A spinning disc breaks a drone's spray liquid into droplets. It hangs on a motor shaft and is a wearing part that farmers replace. Heights from the shaft's shoulder.

- Shaft: 6 mm, with a flat 2.4 mm from its axis, ending 10.85 mm below the 9 mm shoulder; M3 thread in the end.
- Eight jets on a 40.3 mm circle, 5 mm above the shoulder, pour liquid down onto it.
- Flow up to 8 l/min. The motor gives 0.3 N m and up to 16,000 rpm; at full flow it must still exceed 11,000 rpm.
- Pesticides and fertiliser.
- 600 a year, plus spares.

Torque sets the diameter. At 8 l/min a rim of 43 mm radius takes 0.133 x 1,215 x 0.043² = 0.30 N m at 11,600 rpm; a larger disc would slow down. At 16,000 rpm the 86 mm rim runs at 72 m/s, and the stress is about 7 MPa, little for acetal.

Spares and the many small ribs make an injection mould worthwhile. Eighteen radial ribs start at 16 mm radius, inside the circle of jets, and bring the liquid up to speed. At the edge 54 short teeth divide it into threads. Ribs and teeth stand 3 mm high with 2 degrees of draft on a 2.5 mm plate.

The hub is 11 mm high and has the shaft's flat in its bore, so it cannot slip. It is 0.15 mm longer than the shaft, so a washer and screw nip it against the shoulder.

The model, in CadQuery:

```python
"""Spray disc. z = 0 is its underside, z points up; the shaft's shoulder is at z = 11."""

import math

import cadquery as cq

DISC_D = 86
DISC_T = 2.5
DISC_HUB = 11
DISC_RIBS = 18
DISC_TEETH = 54
SHAFT_D = 6
SHAFT_FLAT = 2.4


def shaft_section(plane, play=0):
    """The shaft's D-shaped outline, drawn on a workplane."""
    radius = SHAFT_D / 2 + play
    flat = SHAFT_FLAT + play
    half = math.sqrt(radius**2 - flat**2)
    return plane.moveTo(flat, -half).threePointArc((-radius, 0), (flat, half)).close()


disc = (
    cq.Workplane("XZ")
    .polyline([(0, 0), (DISC_D / 2, 0), (DISC_D / 2, DISC_T), (5.8, DISC_T), (5.5, DISC_HUB), (0, DISC_HUB)])
    .close()
    .revolve(360, (0, 0), (0, 1))
)

ribs = (
    cq.Workplane("XY", origin=(0, 0, DISC_T))
    .polarArray(26, 0, 360, DISC_RIBS)
    .rect(20, 1.4)
    .extrude(3, taper=2)
)
teeth = (
    cq.Workplane("XY", origin=(0, 0, DISC_T))
    .polarArray(DISC_D / 2 - 2.5, 0, 360, DISC_TEETH)
    .rect(3, 1.6)
    .extrude(3, taper=2)
)

# the bore widens upwards by 0.6 degrees a side
bore = shaft_section(cq.Workplane("XY"), 0.02).workplane(offset=DISC_HUB)
bore = shaft_section(bore, 0.02 + DISC_HUB * math.tan(math.radians(0.6))).loft()

result = disc.union(ribs).union(teeth).cut(bore)
```
